Four posts rise from the deck of a 3-inch quadcopter frame, and this part ties their upper ends together so that the electronics between them survive a tumble. No crash figure is set for it.

The posts are 5 mm across with M3 threads 9 mm deep. Taking the frame centre as datum and the nose as -y, they stand at (±13.5, -31.7) and (±16.6, 16.7) mm. M3 x 8 button-head screws, with heads 5.7 mm across, go in from above. At least 5 mm of thread should engage.

Two 3 mm antenna tubes stand side by side behind the centre, near the rear edge. The board stack ends below the part and does not touch it. Weight up here hurts the handling, so save what you can. It should be cheap and must not short a stray wire. Quantity: 500 a year.

A stray wire may touch this part, so it is an insulating sheet: phenolic laminate, 2 mm thick, routed. An M3 x 8 screw then has 6 mm in the post.

The outline runs from post to post and draws in to 19.4 mm at the waist. Ears of 4.2 mm radius at the front and 4.6 mm at the rear seat the 5.7 mm screw heads fully. The front edge is notched back between the posts.

Four windows turn the middle into a lattice and save about 0.6 g. The bars between them and the outer edge are about 2.4 mm wide at the narrowest. Their corners have a 0.6 mm radius, so a 1 mm cutter finishes them. Two 3.2 mm holes at (±2.6, 11) take the antenna tubes. The outline is chamfered 0.4 mm on both faces.

With no crash load given, strength in a tumble has to be settled by test.

CAD program (build123d, mm):

```python
"""Top plate."""

import math
from build123d import *

PLATE_T = 2
PLATE_CHAMFER = 0.4
M3_CLEAR = 3.2
ARM_ANGLE = 46.5  # from the x axis: a slightly stretched X
INNER_BOLT = (3.9, 3.3)
BOLT_PITCH = 18.5  # inner to outer bolt, along the arm
FRONT_POST = (13.5, -31.7)  # 3 clear of a 76.2 propeller, with 22 between the two for a 19 mm camera
TOP_FRONT_EAR_R, TOP_REAR_EAR_R = 4.2, 4.6
TOP_NOTCH = [(4.6, -23.2, 5)]
TOP_FLANK = [(16, -25.5, 5), (13.4, -22, 3), (12.4, -11, 3), (9.7, -7.8, 2), (9.7, 3.4, 3)]
TOP_TAIL = [(5.5, 14, 10)]
WINDOW_R = 0.6
FRONT_WINDOW = [(2.8, -7.4), (3.9, -17), (9.4, -19.8), (10.3, -14), (7.6, -9.2)]
REAR_WINDOW = [(1.4, 2.4), (5.8, 2.4), (11.2, 10), (11, 12.2), (1.4, 6.3)]
ANTENNA_HOLE, ANTENNA_D = (2.6, 11), 3.2


def along_arm(distance):
    """The point of the rear right arm's centre line at that distance from its inner bolt."""
    a = math.radians(ARM_ANGLE)
    return INNER_BOLT[0] + distance * math.cos(a), INNER_BOLT[1] + distance * math.sin(a)


def pair(point):
    return [(-point[0], point[1]), point]


OUTER_BOLT = along_arm(BOLT_PITCH)
FRONT_POSTS, REAR_POSTS = pair(FRONT_POST), pair(OUTER_BOLT)  # the rear standoffs are the nuts of their arms' outer bolts
POSTS = FRONT_POSTS + REAR_POSTS


def ear(before, centre, radius, after):
    """The corner between two others whose rounding has the given centre."""
    sides = []
    for corner, turn in ((before, -1), (after, 1)):
        way = Vector(centre) - Vector(corner[:2])
        sides.append(Axis(corner[:2], way.rotate(Axis.Z, turn * math.degrees(math.asin(radius / way.length)))))
    tip = sides[0].intersect(sides[1])
    return tip.X, tip.Y, radius


def both_halves(right):
    """Corners of a plate that is symmetric about the y axis, from those of its right half."""
    return right + [(-x, y, r) for x, y, r in reversed(right) if x]


def profile(corners):
    """A sketch through corners (x, y, radius)."""
    with BuildSketch() as sketch:
        with BuildLine():
            FilletPolyline([c[:2] for c in corners], radius=[c[2] for c in corners], close=True)
        make_face()
    return sketch.sketch


def rims(part):
    """The outline's edges on the top and bottom faces."""
    return [edge for face in part.faces().filter_by(Plane.XY) for edge in face.outer_wire().edges()]


front_ear = ear(TOP_NOTCH[-1], FRONT_POST, TOP_FRONT_EAR_R, TOP_FLANK[0])
rear_ear = ear(TOP_FLANK[-1], OUTER_BOLT, TOP_REAR_EAR_R, TOP_TAIL[0])
with BuildPart() as plate:
    extrude(profile(both_halves([*TOP_NOTCH, front_ear, *TOP_FLANK, rear_ear, *TOP_TAIL])), amount=PLATE_T, dir=(0, 0, 1))
    chamfer(rims(plate.part), PLATE_CHAMFER)
    for window in (FRONT_WINDOW, REAR_WINDOW):
        for side in (1, -1):
            extrude(profile([(side * x, y, WINDOW_R) for x, y in window]), amount=PLATE_T, dir=(0, 0, 1), mode=Mode.SUBTRACT)
    with Locations(POSTS):
        Hole(M3_CLEAR / 2)
    with Locations(pair(ANTENNA_HOLE)):
        Hole(ANTENNA_D / 2)

result = plate.part
```
